The foot of each diagonal brace in a flat-pack picnic table is held to a cross-beam by a single screw, and the buyer needs something that shows where the foot goes and keeps it upright while the screw is tightened. The beam's face is 85 mm high; the foot is 28 mm wide, centred 190.5 mm from the beam's middle, and covers the face from 3 to 60 mm below the top edge. The piece sits beside the foot, on the side toward the beam's middle, takes no load once the table stands, lives outdoors, and is needed 12,000 times a year.

A straight edge along the whole side of the foot is all this job needs. I use a strip of pine lath, 20 mm wide and 6 mm thick, crosscut to 85 mm so that it covers the full height of the beam and is easy to line up with both edges.

It is glued to the beam at the factory with waterproof glue, its near edge 176.5 mm from the beam's middle, where the side of the foot comes. Six millimetres is enough to catch the foot, and 20 mm gives a glue area of about 1,600 mm² between the beam's eased edges.

The strip's grain runs across the beam's, so swelling will strain the glue. If the joint lets go after some years, the table loses no strength, because the screw holds the brace. That makes a glued strip acceptable here, and it saves screws.

The part in CadQuery (millimetres):

```python
"""Brace stop."""

import cadquery as cq

BOARD_W = 85  # legs and beams
STOP_W, STOP_T = 20, 6  # strip on the beam that locates each brace's foot; it carries no load

result = cq.Workplane("XY").box(BOARD_W, STOP_W, STOP_T)
```
